The back stop of a manual shear rides on an oiled 45 mm square steel rack that stands on its corner and slides by hand through a split guide; this part is the guide's lower half, and 300 are needed a year. Taking the rack's axis and the middle of the guide as datum, the joint with the upper half is level with the axis, 148 mm wide and 260 mm long, with M10 threads 62 mm to either side and 60 mm to front and rear. Four M12 socket screws, at 50 and 88 mm, must stay within reach of a key from below; the rack needs 0.1 mm of play, and with it run out to the rear it presses down with about 0.55 kN at the guide's rear end. At both ends of the travel, screw heads that stand out from the rack's lower flanks strike the guide's end faces, and the workshop is unheated.

The cap carries the rack, keeps it in line and stops its travel. A right-angled vee, cut for a 45.1 mm square, holds the bar both sideways and from below. A groove 10 mm wide and 33 mm deep at its bottom clears the bar's corner, which reaches 31.8 mm.

The outside follows the vee with walls of 12 mm and flanges of the same thickness. Sand casting gives this shape without milling it from a heavy block, and grey iron slides well on oiled steel. Joint, vee and screw holes are cut in one set-up, so the vee is true to the joint. The ends are machined too, since they are the stops.

Four 11 mm holes take the M10 screws. With 0.55 kN at the very end, the rear pair carries 0.55 x 190 / 120 = 0.87 kN, little for two M10. Four 13.5 mm holes let the key through to the upper half's screws.

CAD program (CadQuery, mm):

```python
"""Guide cap. The lower half of the rack's way. Origin: on the rack's axis, in the guide's middle."""

from math import radians, sqrt, tan
import cadquery as cq

DRAFT = 1
SMALL_STOCK = 3
RACK_SIDE = 45
GUIDE_W = 148
GUIDE_CAP_T = 12
GUIDE_L = 260
GUIDE_PLAY = 0.1
GUIDE_BOLTS = [(x, y) for x in (-50, 50) for y in (-88, 88)]
VEE_DEEP, VEE_RELIEF_W, VEE_RELIEF_DEEP = (RACK_SIDE + GUIDE_PLAY) / sqrt(2), 10, 33
GUIDE_CAP_SCREWS = [(x, y) for x in (-62, 62) for y in (-60, 60)]
GUIDE_CAP_WALL, GUIDE_CAP_KEEL, GUIDE_CAP_SEAT = 12, 42, 10
CLEARANCE = {3: 3.4, 5: 5.5, 6: 6.6, 8: 9, 10: 11, 12: 13.5, 16: 17.5}
COUNTERBORE = {6: 11, 10: 18, 12: 20}  # for cap screws
DOWN = (0, 0, -1)
RIGHT = (1, 0, 0)


def symmetric(*half):
    """The corners of a right half, followed by their mirror images."""
    return [*half, *[(-x, z) for x, z in reversed(half)]]


def side(z):
    """Half the width at a height; the sides narrow downwards from the joint face as cast."""
    return GUIDE_W / 2 - (SMALL_STOCK - z) * tan(radians(DRAFT))


flank = (RACK_SIDE + 2 * GUIDE_CAP_WALL) / sqrt(2)
root = flank - GUIDE_CAP_T
half = VEE_RELIEF_W / 2

section = symmetric(
    (flank - GUIDE_CAP_KEEL, -GUIDE_CAP_KEEL),
    (root, -GUIDE_CAP_T),
    (side(-GUIDE_CAP_T), -GUIDE_CAP_T),
    (side(0), 0),
    (VEE_DEEP, 0),
    (half, half - VEE_DEEP),
    (half, -VEE_RELIEF_DEEP),
)

cap = (
    cq.Workplane("XZ")
    .polyline(section)
    .close()
    .extrude(GUIDE_L / 2, both=True)
)
cap = cap.faces("<Z").edges("|Y").fillet(6)
cap = cap.edges(
    cq.selectors.BoxSelector((-root - 1, -1, -GUIDE_CAP_T - 1), (root + 1, 1, -GUIDE_CAP_T + 1))
).fillet(8)

# a key reaches the guide's bolts here
cap = cap.copyWorkplane(cq.Workplane("XY")).pushPoints(GUIDE_BOLTS).hole(CLEARANCE[12])

underside = cq.Workplane(cq.Plane((0, 0, -GUIDE_CAP_T), RIGHT, DOWN))
cap = (
    cap.copyWorkplane(underside)
    .pushPoints(GUIDE_CAP_SCREWS)
    .cboreHole(CLEARANCE[10], COUNTERBORE[10], GUIDE_CAP_T - GUIDE_CAP_SEAT)
)

result = cap
```
